Two steel rails lie on the floor under a ride-on figure, and I need the piece that ties them together near their middle. Take the floor, midway between the rails, as datum. The rails are box tube, 76.2 high, 38.1 wide, wall 2.4, and their inner faces are 201.9 mm to each side. Nothing may stand above the rails or below the floor line. Shims under the rails hold the frame a little off the ground.

A leg column stands on one rail, 125 mm behind your piece and 21 mm inboard of that rail's centre. It brings up to 1.9 kN, so it tries to roll the rail inward with about 40 N m. The frame is painted after assembly and lives outdoors. We build 60 a year, one in each.

The piece has to stop one rail from rolling, so it should meet the rails over their full height. I use the rails' own tube, 76.2 x 38.1 x 2.4 in S235, standing on edge. That needs no new stock, and 40 N m on about 10 000 mm³ is only 4 MPa.

It is sawn square to 403.8 mm, the distance between the inner faces, and welded at both ends. No notches or plates are needed, because the ends land on the rails' flat sides. Only the top and bottom walls meet the rails' rounded corners, of 3.6 mm radius: there the weld fills the groove, and is ground flush so that nothing stands above the rails or below the floor line.

The welds close the tube. A single 5 mm hole in the middle of the underside lets hot air out during welding and water out later, and can't be seen.

CAD program (CadQuery, mm):

```python
"""Base cross member. It runs along x from one rail's inner face, with the origin in the middle of that end; +y points down, and the floor line is at y = 38.1."""

import cadquery as cq

BASE_W = 480
BASE_H = 76.2
BASE_T = 38.1
BASE_TUBE = (BASE_H, BASE_T, 2.4)
length = BASE_W - 2 * BASE_T  # a sawn length along its own x

wide, high, wall = BASE_TUBE
bore = (
    cq.Workplane("YZ")
    .rect(wide - 2 * wall, high - 2 * wall)
    .extrude(length)
    .edges("|X")
    .fillet(0.5 * wall)
)
hole = cq.Workplane("XZ", origin=(length / 2, 0, 0)).circle(5 / 2).extrude(-BASE_H)

result = (
    cq.Workplane("YZ")
    .rect(wide, high)
    .extrude(length)
    .edges("|X")
    .fillet(1.5 * wall)
    .cut(bore)
    .cut(hole)
)
```
